This part holds a conveyor's starter box outside one rail, within the operator's reach.

The rail's lower flange is 49 mm wide. Two 3/8 in bolts come down through it, 254 mm apart and 24.5 mm in from its outer edge, with 19 mm nuts below. The box is 400 mm long, 230 high and 110 deep, centred between those bolts. Its flat, upright back rises 82 mm above the rail's underside, so it must stand clear of the flange's edge.

Four M5 screws come through the back from inside the box and stand 6 mm out of it. They are 270 mm apart along the rail, at 22.85 and 122.85 mm below the rail's underside.

The wired box weighs about 6 kg. An emergency stop on its top, 58 mm out from the back, takes a push of about 25 N. Indoors, oily floor. 120 a year.

The box needs an upright face below the rail and a flat seat under the flange, so one piece of 5 mm S235 plate with a single square bend does both. It is lasered, folded, tapped and powder-coated.

The wall's outer face stands 10 mm outside the flange's edge. That clears the back of the box, and it also puts the whole bend, 10 mm in outside radius, beyond the flange, so the 54 mm foot bears flat.

The wall is 304.8 mm long and 139.7 mm high, which leaves about 17 mm of plate beyond the outer and lower screws. The M5 threads are cut in the plate itself. Five millimetres gives six turns, and no nuts have to be held behind the wall. The lower corners are rounded to 5 mm.

Load is small. Box and push make 84 N, 92.5 mm from the bolts: 7.8 N m on 1,180 mm³ through the bolt holes, or 7 MPa.

CAD program (build123d, mm):

```python
"""Starter bracket. The heel runs along y; the foot is bolted under the rail, the wall hangs down."""

from build123d import *

INCH = 25.4
PX = (1, 0, 0)
PY = (0, 1, 0)
ROLLERS = 20
ROLLER_PITCH = 4.5 * INCH
LENGTH = ROLLERS * ROLLER_PITCH
BETWEEN_RAILS = 27.5 * INCH
WEB_X = BETWEEN_RAILS / 2
RAIL_TOP = 28.75 * INCH
RAIL_DEPTH, RAIL_FLANGE = 6 * INCH, 49
RAIL_BOTTOM = RAIL_TOP - RAIL_DEPTH
TOE_X = WEB_X + RAIL_FLANGE
FLANGE_GAUGE = RAIL_FLANGE / 2  # back of the web to the bolt line
BOLT_X = WEB_X + FLANGE_GAUGE
BOLT_HOLE = 11.1
PLATE = 5
SWITCH_X = -63
POWER_Y, SWITCH_HEIGHT = 55, 600  # inlet, main switch, contactor and motor gland: above the box's middle, and above the floor
STARTER_Y, STARTER_Z = LENGTH / 2 + SWITCH_X, SWITCH_HEIGHT - POWER_Y  # the emergency stop stands on top, at mid-length
BRACKET_L, BRACKET_H, BRACKET_FOOT, BRACKET_HOLES = 12 * INCH, 5.5 * INCH, 54, 10 * INCH
BRACKET_X, BRACKET_Z = TOE_X + 2 * PLATE, RAIL_BOTTOM  # its heel
BRACKET_YS = [STARTER_Y + k * BRACKET_HOLES / 2 for k in (-1, 1)]
STARTER_FIXINGS = [(i * 135, y) for y in (10, -90) for i in (-1, 1)]
STARTER_SCREW_D = 5


def across(x, y, z):
    """A place whose z points to +x, whose x runs along the rail, to +y, and whose y is up."""
    return Plane(origin=(x, y, z), x_dir=PY, z_dir=PX).location


def folded_section(foot, rise, t):
    """Sheet with one square bend, inside radius t. The heel is at the origin, the foot runs to +x, the wall to +y."""
    with BuildSketch(mode=Mode.PRIVATE) as section:
        with Locations((2 * t, 2 * t)):
            Circle(2 * t)
            Circle(t, mode=Mode.SUBTRACT)
        Rectangle(2 * t, 2 * t, align=Align.MIN, mode=Mode.INTERSECT)
        with Locations((0, 2 * t)):
            Rectangle(t, rise - 2 * t, align=Align.MIN)
        if foot > 2 * t:
            with Locations((2 * t, 0)):
                Rectangle(foot - 2 * t, t, align=Align.MIN)
    return section.sketch


with BuildPart() as bracket:
    extrude(Plane((0, 0, 0), PX, PY) * folded_section(BRACKET_FOOT, BRACKET_H, PLATE), amount=BRACKET_L / 2, both=True)
    fillet(bracket.edges().filter_by(Axis.X).group_by(Axis.Z)[0], PLATE)
    with Locations(*[(BRACKET_X - BOLT_X, y - STARTER_Y, 0) for y in BRACKET_YS]):
        Hole(BOLT_HOLE / 2)
    with Locations(*[across(0, -x, STARTER_Z - BRACKET_Z + y) for x, y in STARTER_FIXINGS]):
        Hole(STARTER_SCREW_D / 2)  # tapped M5

result = bracket.part
```
